All cables of a painting robot enter through one plate at the back of its base. Please design that plate. Positions are across and up from its centre, seen from inside the base, in mm.
- Base: a flat face 248 wide and 180 high round an opening of 216 × 146; M5 threads at (±116, ±45) and (±60, ±81); a 2 mm gasket between.
- Two heavy-duty sockets at (−78, −16) and (0, −16): bodies 34 × 85, M4 screws from outside at ±16 and ±51.5 from each centre.
- Two round ports at (72, 12) and (72, −44): bodies 23.4, M4 screws 22 to either side.
- Two M12 air fittings at (−52, 57) and (−84, 57).
- A circuit board inside, centred at (45, 52), on four press-in standoffs with 4.2 mm shanks, at ±55 and ±12 from its centre.
Plugs are pulled by hand, and paint mist settles on the plate. 300 a year.

Nothing here needs a third dimension, so the panel is a flat laser-cut plate of DC01, 246 × 176 mm, zinc plated against the booth's damp.

The thickness comes from the threads. The socket screws enter from outside and nuts behind the plate would be awkward, so the M4 holes are tapped in the plate itself. At 4 mm they have between five and six turns. The same thickness resists the pull on the plugs and presses the gasket evenly between the eight M5 screws.

The socket windows are 35 × 86 mm, half a millimetre clear all round, and the round ports 24 mm. The laser cuts these, the air holes and the M5 clearance holes. The small M4 and standoff holes are drilled, which gives a clean bore for tapping and pressing. The corners have an 8 mm radius.

The model, in FreeCAD:

```python
"""Connector panel."""

import FreeCAD as App
import Part
from FreeCAD import Vector

CLEARANCE = {3: 3.4, 4: 4.5, 5: 5.5, 6: 6.6, 8: 9, 10: 11, 12: 13.5, 16: 17.5, 20: 22}  # ISO 273, medium


def corners_of(u, v):
    return [(u, v), (-u, v), (-u, -v), (u, -v)]


PANEL, PANEL_THICKNESS = (246, 176), 4
PANEL_SPOTS = [*corners_of(116, 45), *corners_of(60, 81)]
POWER_SOCKET, SIGNAL_SOCKET, USER_SOCKET, ROUND_SOCKET = (-78, -16), (0, -16), (72, 12), (72, -44)  # across and up the panel
SOCKET_WINDOW = (35, 86)
SOCKET_SPOTS = corners_of(16, 51.5)
AIR_INLETS = [(-52, 57), (-84, 57)]
BOARD_AT = (45, 52)
BOARD_SPOTS = corners_of(55, 12)
USER_SPOTS = [(u + du, v) for u, v in (USER_SOCKET, ROUND_SOCKET) for du in (-22, 22)]
USER_WINDOW, AIR_HOLE, STANDOFF_HOLE = 24, 12.2, 4.2
SOCKET_SCREW_SPOTS = [(u + du, v + dv) for u, v in (POWER_SOCKET, SIGNAL_SOCKET) for du, dv in SOCKET_SPOTS] + USER_SPOTS
PANEL_HOLES = {
    "sockets": (SOCKET_SCREW_SPOTS, 4),
    "standoffs": ([(BOARD_AT[0] + u, BOARD_AT[1] + v) for u, v in BOARD_SPOTS], STANDOFF_HOLE),
}


def centred(size, radius, centre=(0, 0)):
    """A plate as thick as the panel, with rounded corners."""
    corner = Vector(centre[0] - size[0] / 2, centre[1] - size[1] / 2, 0)
    box = Part.makeBox(size[0], size[1], PANEL_THICKNESS, corner)
    uprights = [e for e in box.Edges if abs(e.CenterOfMass.z - PANEL_THICKNESS / 2) < 1e-6]
    return box.makeFillet(radius, uprights)


def drill(spots, d):
    """Tools for through holes; threads are plain, at their major diameter."""
    return [Part.makeCylinder(d / 2, PANEL_THICKNESS + 2, Vector(x, y, -1)) for x, y in spots]


def panel_blank():
    cuts = drill(PANEL_SPOTS, CLEARANCE[5])
    cuts += [centred(SOCKET_WINDOW, 3, socket) for socket in (POWER_SOCKET, SIGNAL_SOCKET)]
    cuts += drill([USER_SOCKET, ROUND_SOCKET], USER_WINDOW)
    cuts += drill(AIR_INLETS, AIR_HOLE)
    return centred(PANEL, 8).cut(cuts)


part = panel_blank()
for spots, d in PANEL_HOLES.values():
    part = part.cut(drill(spots, d))

result = part
Part.show(result)
```
